A folding blade turns on a barrel, and this screw closes the barrel's open end. It keeps the blade on and sets its side play.

Take the blade's outer face as datum. The barrel ends 0.7 mm below it and has an M3 thread 7 mm deep. The blade's tang is round there, 6.9 mm in radius, but for a flat locking face 5.3 mm from the axis, and turns under your screw each time it is opened, which must not loosen it. The barrel takes all load across the pivot; the screw sees only the light push along its axis.

When the tool is folded, an equal screw sits 17.4 mm away, centre to centre. The rear pivots stand 3.6 mm above the datum, and yours shouldn't stand higher. Rain and sweat; the user may need to readjust it. Quantity: 100,000 a year.

The load is light, so the head decides the shape. I make it 12.8 mm across, nearly as wide as the tang, so that it steadies the blade against tilting. It overhangs only the locking face, by 1.1 mm. Two such heads at 17.4 mm centres still leave 4.6 mm between them. The head is 2.5 mm high and slopes from a 0.8 mm rim to an 8.6 mm top, so it has no sharp step to catch on cloth.

The M3 shank is 6 mm long. Less the 0.7 mm gap, 5.3 mm enters the barrel, which is ample for an M3 and doesn't reach the end of the thread. The head therefore lands on the blade and sets the play.

It is turned from 304 stainless bar, with a rolled thread and a broached recess, then passivated. Cold heading can't make so wide a head on an M3 shank: the head holds about 250 mm³, which is 45 mm of the 2.65 mm wire that the thread is rolled on, or 17 diameters, and two blows gather only about 4.5. A T10 six-lobe recess, 1 mm deep, allows adjustment, and thread locker stops the turning blade from undoing it.

The model, in OpenSCAD:

```openscad
// Front screw.

$fn = 96;

THREAD = 3;
SCREW_L = 6;
FRONT_HEAD = [12.8, 8.6, 2.5, 0.8];  // across, top, height, rim
T10 = [2.8, 1];                      // across, depth
eps = 0.01;

function six_lobe(across) = [
    for (k = [0:5], p = [[-9, 1], [9, 1], [21, 0.74], [39, 0.74]])
        across / 2 * p[1] * [cos(60 * k + p[0]), sin(60 * k + p[0])]
];

function headed_profile(head, shank, length, lead = 0.3) =
    let (across = head[0], top = head[1], height = head[2], rim = head[3])
    [
        [0, -length],
        [shank / 2 - lead, -length],
        [shank / 2, lead - length],
        [shank / 2, 0],
        [across / 2, 0],
        [across / 2, rim],
        [top / 2, height],
        [0, height]
    ];

module pin(head, shank, length) {
    rotate_extrude()
        polygon(headed_profile(head, shank, length));
}

module socket(head, recess) {
    translate([0, 0, head[2] - recess[1]])
        linear_extrude(height = recess[1] + eps)
            polygon(six_lobe(recess[0]));
}

difference() {
    pin(FRONT_HEAD, THREAD, SCREW_L);
    socket(FRONT_HEAD, T10);
}
```
